A round solenoid has to sit on an engine pad, and this piece is its foot, joined permanently to the body.

Requirements, with stations from the body's rear face:
- Body: plain steel tube, 48 mm outside, wall 2.5 mm, straight from 4 to 57 mm.
- Its axis lies 27.5 mm above the pad.
- Two M6 tapped holes in the pad, 57 mm apart across the axis, at station 40.5. Each may be 1.5 mm out sideways.
- M6 socket screws with 10 mm heads; a straight 5 mm key must reach them past the body.
- A hand's push of 100 N in any direction across the rod's tip, at station 172.5, and 200 N along the axis.
- Width across the axis up to 85 mm.
- Outdoors on a diesel engine, in spray.
- 20,000 pieces a year.

One stamped strip does the whole job: a saddle round 64 degrees of the body, two short legs and two flat ears. At 20,000 a year a blanking and forming tool pays. The strip is S355, 2.5 mm thick and 27 mm wide, from station 24 to 51.

Pushing the tip toward the pad levers the foot about its front edge: 100 × 121.5 / 10.5 = 1,157 N, or 579 N a screw. With each ear held flat 22 mm from its weld, that gives 579 × 11 = 6.4 N m at the slot, where 19.5 mm of width is left: 314 MPa, under the steel's 355. An outward pull of 200 N at the same moment would pass that, so the foot needs a test.

Two projection welds, 15 degrees either side of the middle, join it to the tube; each leaves a shallow dent in the saddle. A sideways push shears each by about 1,090 N, or 46 MPa on a 5.5 mm spot. Bare steel would rust in the spray, so foot and body are zinc plated together once they are welded.

The slots are 10 by 7.5 mm, long across the axis, so an M6 screw can shift 2 mm either way. The saddle clears the pad by 1 mm, so only the ears bear.

The model, in CadQuery:

```python
"""Bracket. A saddle that hugs the shell, two legs and two slotted ears; as welded, with its two projections collapsed and a dent left behind each.
z runs along the body's axis from the foot's rear edge, so z = 0 is station 24; the pad lies toward -y."""

import math
import cadquery as cq

body_d = 48
foot_len, foot_w, foot_at = 73.5, 27, 24
foot_t, foot_bend_r = 2.5, 2
foot_h = 27.5  # mounting face from the axis
saddle_angle, leg_angle = 32, 58
slot_pitch, slot_len, slot_w, slot_at = 57, 10, 7.5, 40.5  # for two M6 socket screws, whose key passes the shell
ear_chamfer, ear_r = 3, 1
weld_angle, weld_d, weld_dent = 15, 5.5, 0.35


def foot_side(offset):
    """The ends of the bends on the +x half of the section, offset from its middle line toward the axis."""
    a, b, r = math.radians(saddle_angle), math.radians(leg_angle), foot_bend_r + foot_t / 2
    saddle_r = (body_d + foot_t) / 2
    leg = (foot_h - foot_t / 2 - saddle_r * math.cos(a) - r * (1 + math.cos(a) - 2 * math.cos(b))) / math.sin(b)
    # centres of the upper and the lower bend
    x1, y1 = (saddle_r + r) * math.sin(a), -(saddle_r + r) * math.cos(a)
    x2 = x1 + 2 * r * math.sin(b) + leg * math.cos(b)
    y2 = y1 + 2 * r * math.cos(b) - leg * math.sin(b)
    upper_r, lower_r = r + offset, r - offset
    return [
        ((saddle_r - offset) * math.sin(a), -(saddle_r - offset) * math.cos(a)),
        (x1 + upper_r * math.sin(b), y1 + upper_r * math.cos(b)),
        (x2 - lower_r * math.sin(b), y2 - lower_r * math.cos(b)),
        (x2, y2 - lower_r),
    ]


def weld_cone(side, base_r, base_d, tip_d, height):
    """A cone at a weld, which stands base_r from the axis and points at it."""
    cone = cq.Solid.makeCone(
        base_d / 2, tip_d / 2, height, pnt=cq.Vector(0, -base_r, foot_w / 2), dir=cq.Vector(0, 1, 0)
    )
    return cq.Workplane(obj=cone).rotate((0, 0, 0), (0, 0, 1), side * weld_angle)


outer, inner = foot_side(-foot_t / 2), foot_side(foot_t / 2)
outer_r = body_d / 2 + foot_t
half_angle = math.radians(saddle_angle / 2)

bracket = (
    cq.Workplane("XY")
    .moveTo(0, -outer_r)
    .threePointArc((outer_r * math.sin(half_angle), -outer_r * math.cos(half_angle)), outer[0])
    .tangentArcPoint(outer[1], relative=False)
    .lineTo(*outer[2])
    .tangentArcPoint(outer[3], relative=False)
    .lineTo(foot_len / 2, -foot_h)
    .lineTo(foot_len / 2, -foot_h + foot_t)
    .lineTo(*inner[3])
    .tangentArcPoint(inner[2], relative=False)
    .lineTo(*inner[1])
    .tangentArcPoint(inner[0], relative=False)
    .tangentArcPoint((0, -body_d / 2), relative=False)
    .close()
    .extrude(foot_w)
    .mirror("YZ", union=True)
)

bracket = bracket.edges("|Y and <Z").chamfer(ear_chamfer)
bracket = bracket.edges("|Y and >Z").fillet(ear_r)

slots = (
    cq.Workplane("XZ", origin=(0, -foot_h, slot_at - foot_at))
    .rarray(slot_pitch, 1, 2, 1)
    .slot2D(slot_len, slot_w)
    .extrude(-foot_t)
)
bracket = bracket.cut(slots)

for side in (-1, 1):
    bracket = bracket.cut(
        weld_cone(side, outer_r + weld_dent, weld_d + 2 * weld_dent, weld_d - 2 * weld_dent, 2 * weld_dent)
    )

result = bracket
```
